Inside each sealed thruster a motor drives a propeller shaft directly, and I need the piece that joins them. Four per vehicle, 2,000 a year. It runs dry at 8,000 rpm, both ways, with 0.08 N m at peak and 7 N of thrust along the shaft.

Measure from the motor's face. The motor's plain 3 mm shaft ends at 8 mm. The 4 mm propeller shaft begins at 8.5 mm, with a flat 1.5 mm from its axis over the first 6 mm. A ball bearing on that shaft begins at 21 mm; its inner ring is 5.6 mm outside, its outer ring 5.7 mm inside. Your part must also keep the inner ring against the shaft's shoulder behind it.

The housing around it has a 12 mm bore up to 14 mm, then narrows to 9 mm. It slides on after the shafts are joined.

Two jobs share one turned piece: a clamp for two shafts and a stop for the bearing. The body is 11 mm in diameter, from 1 to 13.5 mm, and runs with 0.5 mm clearance in the 12 mm bore. From there a 7 mm nose enters the narrower bore and reaches the bearing at 21 mm. Its tip is chamfered to 5.4 mm, so it presses the inner ring and never rubs the outer one.

A 3 mm bore takes the motor shaft, and a 4 mm bore from the other end takes the propeller shaft. Two M3 set screws sit in a line at 4.5 and 10.5 mm, reachable before the housing goes on. One bears on the flat. The other grips the round motor shaft, where 0.08 N m is 53 N at the surface.

Free-cutting brass turns quickly from bar and takes clean small threads. Since the pod is dry, it needs no coating.

The part in build123d (millimetres):

```python
"""Coupling. Z runs from the motor to the propeller; the motor's face is at z = 9, so take 9 off each z for the brief's distances."""

from build123d import *

MOTOR_SHAFT = 3
BEARING_AT = 30
COUPLING_D, COUPLING_AT, COUPLING_END, COUPLING_NOSE, SET_SCREWS = 11, 10, 22.5, 7, (13.5, 19.5)  # its nose holds the inner ring on the shaft's shoulder
SHAFT_D = 4
SHAFT_AT = 17.5


def rounded(corners):
    """A face within straight sides; a corner is (u, v), or (u, v, radius) if it is rounded."""
    with BuildSketch() as sketch:
        Polygon(*[corner[:2] for corner in corners], align=None)
        for u, v, radius in (corner for corner in corners if len(corner) > 2):
            fillet(sketch.vertices().sort_by_distance((u, v, 0))[0], radius)
    return sketch.sketch


def turned(profile):
    """The solid of a half section (radius, z) about Z."""
    with BuildPart() as part:
        with BuildSketch(Plane.XZ):
            add(rounded(profile))
        revolve(axis=Axis.Z)
    return part.part


def seat(origin, way, across=None):
    """The place of a piece whose Z points that way."""
    return Plane(origin, x_dir=across, z_dir=way).location


COUPLING_OUTSIDE = [(COUPLING_D / 2 - 0.3, COUPLING_AT), (COUPLING_D / 2, COUPLING_AT + 0.3), (COUPLING_D / 2, COUPLING_END - 0.3), (COUPLING_D / 2 - 0.3, COUPLING_END),
                    (COUPLING_NOSE / 2, COUPLING_END), (COUPLING_NOSE / 2, BEARING_AT - 0.8), (COUPLING_NOSE / 2 - 0.8, BEARING_AT)]

with BuildPart() as part:
    add(turned([(MOTOR_SHAFT / 2, COUPLING_AT), *COUPLING_OUTSIDE, (MOTOR_SHAFT / 2, BEARING_AT)]))
    with Locations((0, 0, BEARING_AT)):
        Hole(SHAFT_D / 2, BEARING_AT - SHAFT_AT + 0.5)
    with Locations(*[seat((COUPLING_D / 2, 0, z), (1, 0, 0)) for z in SET_SCREWS]):
        Hole(3 / 2, COUPLING_D / 2)

result = part.part
```
